In each pole of a knife switch, one piece must lock two pins against their springs and keep the blade pack centred along its length. From the shaft axis, the pins, 6 mm in diameter, stand 8 mm to either side, each with a groove 4.8 mm in diameter and 1.8 mm wide, and each spring, 10 mm across, pushes with 74 N. The pack sits in a window 29.4 mm wide through a 46 mm shaft. Around the shaft, the fixed housing has a dry bore, moulded with draft and 49.9 mm across level with the pins' grooves, in which the piece may run as the shaft turns through 90°. A year's output needs 60,000, and the air is sometimes damp.

Both jobs fit in one flat blank of 1.5 mm DC01, zinc plated, with no bends. Two slots 5.1 mm wide, 16 mm apart, open on the same long side, so the plate slides into both grooves in one movement. Once the pack is in the shaft, the 29 mm wide plate has 0.2 mm to each window wall and cannot slide off again.

For centring, the plate is 49 mm long. Its ends stand 1.5 mm out of the shaft and run in the housing's bore with about 0.3 mm of play. They taper to 8 mm and are rounded, so that they slide in the bore without digging in.

The slots' inner corners have 2.4 mm radii, nearly a half round, to follow the pins' grooves. The springs press around the pins themselves, so the plate hardly bends.

The model, in OpenSCAD:

```openscad
// Clasp plate. Slides sideways into the pins' grooves; its ends ride in the housing's track and centre the pack.

$fn = 96;

BELLY_W = 29;
PIN_PITCH = 16;
CLASP_T = 1.5;
CLASP_L = 49;
CLASP_SLOT = 5.1;
CLASP_HALF = [
    [BELLY_W / 2, (PIN_PITCH - CLASP_SLOT) / 2, 0.8],
    [-CLASP_SLOT / 2, (PIN_PITCH - CLASP_SLOT) / 2, 2.4],
    [-CLASP_SLOT / 2, (PIN_PITCH + CLASP_SLOT) / 2, 2.4],
    [BELLY_W / 2, (PIN_PITCH + CLASP_SLOT) / 2, 0.8],
    [BELLY_W / 2, 15, 2],
    [4, CLASP_L / 2, 5],
    [-4, CLASP_L / 2, 5],
    [-BELLY_W / 2, 15, 2]
];
CLASP_OUTLINE = concat(
    CLASP_HALF,
    [for (i = [len(CLASP_HALF) - 1 : -1 : 0]) let (c = CLASP_HALF[i]) [c[0], -c[1], c[2]]]
);

function xy(c) = [c[0], c[1]];
function unit(v) = v / norm(v);

// The arc of radius r that rounds corner p between its neighbours a and b.
function corner_arc(a, p, b, r) =
    let (
        u = unit(a - p),
        v = unit(b - p),
        half = acos(u * v) / 2,
        centre = p + unit(u + v) * r / sin(half),
        start = p + u * r / tan(half) - centre,
        from = atan2(start[1], start[0]),
        sweep = sign(cross(v, u)) * (180 - 2 * half),
        steps = ceil($fn * abs(sweep) / 360)
    )
    [for (i = [0 : steps]) centre + r * [cos(from + sweep * i / steps), sin(from + sweep * i / steps)]];

// A profile from corners [x, y, radius].
module rounded(corners) {
    n = len(corners);
    polygon([
        for (i = [0 : n - 1])
            each corner_arc(xy(corners[(i + n - 1) % n]), xy(corners[i]),
                            xy(corners[(i + 1) % n]), corners[i][2])
    ]);
}

module clasp() {
    linear_extrude(CLASP_T) rounded(CLASP_OUTLINE);
}

clasp();
```
